A walker's user is held by a U-shaped bar made of two equal halves, one a side. You are designing one half.

Take the middle of its support sleeve as datum. The sleeve has a 25.6 mm bore, runs 87 mm forward and back, and lies 244 mm from the walker's centre line. An 8 mm pin crosses it level, 76 mm behind the datum. A belt anchor is bolted on with M8, 156 mm behind. A plug, 20.7 mm in diameter and 30 mm deep, closes the bar's rear end and keeps that bolt from crushing the tube. At the front, 288 mm ahead, a coupling tube joins the halves. It has a 25.6 mm bore, is 230 mm long and centred, and takes an 8 mm spring button 100 mm from the centre line, level and through both walls.

The belt pulls down with 667 N. A user leaning on the front puts 667 N on each half there. Hands grip it, and it must be light. 100 a year.

Leaning on the front is the worst case. From the sleeve's mouth to the front is 201 mm, so 667 N makes 134 N m there. A 25 × 2 mm tube has a section modulus of 770 mm³, which gives 174 MPa. With a 1.5 mm wall it would be 218 MPa, too close to the yield of 6061-T6.

The tube is bent in temper T4, on a 70 mm radius, then aged to T6 and drilled in a jig. The bend ends well before the coupling begins.

All three holes run level. Vertical loads bend the tube up and down, so the holes lie in the neutral plane, where they cost least strength. None is at the sleeve's front mouth.

The rear end is 175 mm behind the datum, 19 mm past the anchor bolt. The front end stops 30 mm from the centre line, with 85 mm inside the coupling.

The model, in build123d:

```python
"""Bar half. The arm lies along x, and the front turns inward along y. Its holes lie level, in the neutral plane, and none is at the sleeve's front mouth."""

from build123d import *

TUBE_D = 25
HALF_TRACK = 330
BUTTON_HOLE_D = 8
LINK_T, LINK_GAP = 10, 8
ROCKER_INSET = 20
COUPLER_INSET = ROCKER_INSET + LINK_T + LINK_GAP
BAR_D = 25
BAR_WALL = 2
BAR_REAR = -175
BAR_FRONT = 288
BAR_BEND_R = 70
BAR_GAP = 30
FINGER_GAP = 25.5  # between the bar and a link of the lifting linkage, which sweeps past the user's hand: 25 at least to ISO 13854
BAR_INSET = COUPLER_INSET + LINK_T + FINGER_GAP + BAR_D / 2
BAR_HALF = HALF_TRACK - BAR_INSET
BAR_PIN_X = -76
BAR_PIN_D = 8
COUPLING_HOLES = (50, 75, 100)
ANCHOR_X = -156
ANCHOR_HOLE = 8.5


def rod(d, start, end):
    way = Vector(end) - Vector(start)
    return Solid.make_cylinder(d / 2, way.length, Plane(origin=start, z_dir=way))


def cross_hole(d, point, way, reach=TUBE_D):
    return rod(d, Vector(point) - Vector(way) * reach, Vector(point) + Vector(way) * reach)


BAR_BUTTON_AT = (BAR_FRONT, BAR_HALF - COUPLING_HOLES[-1], 0)

with BuildPart() as part:
    with BuildLine() as path:
        FilletPolyline((BAR_REAR, 0), (BAR_FRONT, 0), (BAR_FRONT, BAR_HALF - BAR_GAP), radius=BAR_BEND_R)
    with BuildSketch(Plane.YZ.offset(BAR_REAR)):
        Circle(BAR_D / 2)
        Circle(BAR_D / 2 - BAR_WALL, mode=Mode.SUBTRACT)
    sweep(path=path.wire())
    add(cross_hole(ANCHOR_HOLE, (ANCHOR_X, 0, 0), (0, 1, 0)), mode=Mode.SUBTRACT)
    add(cross_hole(BAR_PIN_D, (BAR_PIN_X, 0, 0), (0, 1, 0)), mode=Mode.SUBTRACT)
    add(cross_hole(BUTTON_HOLE_D, BAR_BUTTON_AT, (1, 0, 0)), mode=Mode.SUBTRACT)

result = part.part
```
